Two plastic cable outlets are screwed to flats on a servomotor, each over a window for its wires. One sealing part should serve both. Datum: the flat, midway between the outlet's screws.

- Window: a round-ended slot, 12 x 4.6 mm, centred 6.2 above the datum. The metal around it is 1.3 mm thick at one outlet and 3 mm at the other, with sharp edges.
- Outlet: its flange is 22 mm high and stands 1.6 mm off the flat on two 6 mm feet, 37 or 43 apart.
- The outlet's opening is 19 mm high and reaches 13.5 to the left on one, to the right on the other.
- Wires: at most four of 1.8 mm side by side, 7.8 mm in all.
- The thin flange is plastic and hot; it must not bow.
- IP65, about 100 °C.
- 60,000 a year, two per motor.

The outlet's feet fix the gap at 1.6 mm, so the rubber's thickness alone decides the squeeze. The rim is 2.1 mm and is pressed by 0.5, or 24%.

A sheet squeezed all over would push the flange up between its two screws. Only a 1.5 mm rim is therefore full height. The web inside it is 1.2 mm and stays free, and the NBR is soft, 50 Shore A.

The outline is 30 x 22 mm. It fits between the closer pair of feet, which leave 31, and the rim runs outside both openings, so one part suits left and right.

The wires must not rub on the window's edge. A bush moulded on the web, 2.5 long with 0.8 mm walls, lines the slot and leaves 10.4 x 3 mm for them. It passes right through the thin wall; in the 3 mm one it stops 0.5 short, so that inner edge must be deburred. Gasket and bush are pressed and cured together in a two-plate mould.

The model, in FreeCAD:

```python
"""Outlet gasket."""

import FreeCAD as App
import Part
from FreeCAD import Vector

OUTLET_H = 22
OUTLET_WALL = 1.5
OUTLET_CORNER = 0.5
WINDOW_W = 12
WINDOW_H = 4.6
WINDOW_UP = 6.2
GASKET_W = 30
GASKET_T = 2.1
GASKET_WEB = 1.2
BUSH_L = 2.5
BUSH_WALL = 0.8


def rounded_block(width, height, radius, z, thickness):
    block = Part.makeBox(width, height, thickness, Vector(-width / 2, -height / 2, z))
    corners = [e for e in block.Edges if e.BoundBox.ZLength > thickness / 2]
    return block.makeFillet(radius, corners)


def slot_block(width, height, y, z, thickness):
    r = height / 2
    x = width / 2 - r
    outline = Part.Wire([
        Part.LineSegment(Vector(-x, y - r, z), Vector(x, y - r, z)).toShape(),
        Part.Arc(Vector(x, y - r, z), Vector(x + r, y, z), Vector(x, y + r, z)).toShape(),
        Part.LineSegment(Vector(x, y + r, z), Vector(-x, y + r, z)).toShape(),
        Part.Arc(Vector(-x, y + r, z), Vector(-x - r, y, z), Vector(-x, y - r, z)).toShape(),
    ])
    return Part.Face(outline).extrude(Vector(0, 0, thickness))


gasket = rounded_block(GASKET_W, OUTLET_H, OUTLET_WALL + OUTLET_CORNER, 0, GASKET_T)

# only the rim is squeezed
gasket = gasket.cut(rounded_block(GASKET_W - 2 * OUTLET_WALL, OUTLET_H - 2 * OUTLET_WALL,
                                  OUTLET_CORNER, GASKET_WEB, GASKET_T - GASKET_WEB))

# the bush that lines the window
bush = slot_block(WINDOW_W, WINDOW_H, WINDOW_UP, -BUSH_L, BUSH_L)
gasket = gasket.fuse(bush).removeSplitter()
gasket = gasket.cut(slot_block(WINDOW_W - 2 * BUSH_WALL, WINDOW_H - 2 * BUSH_WALL,
                               WINDOW_UP, -BUSH_L, GASKET_T + BUSH_L))

result = gasket
Part.show(result)
```
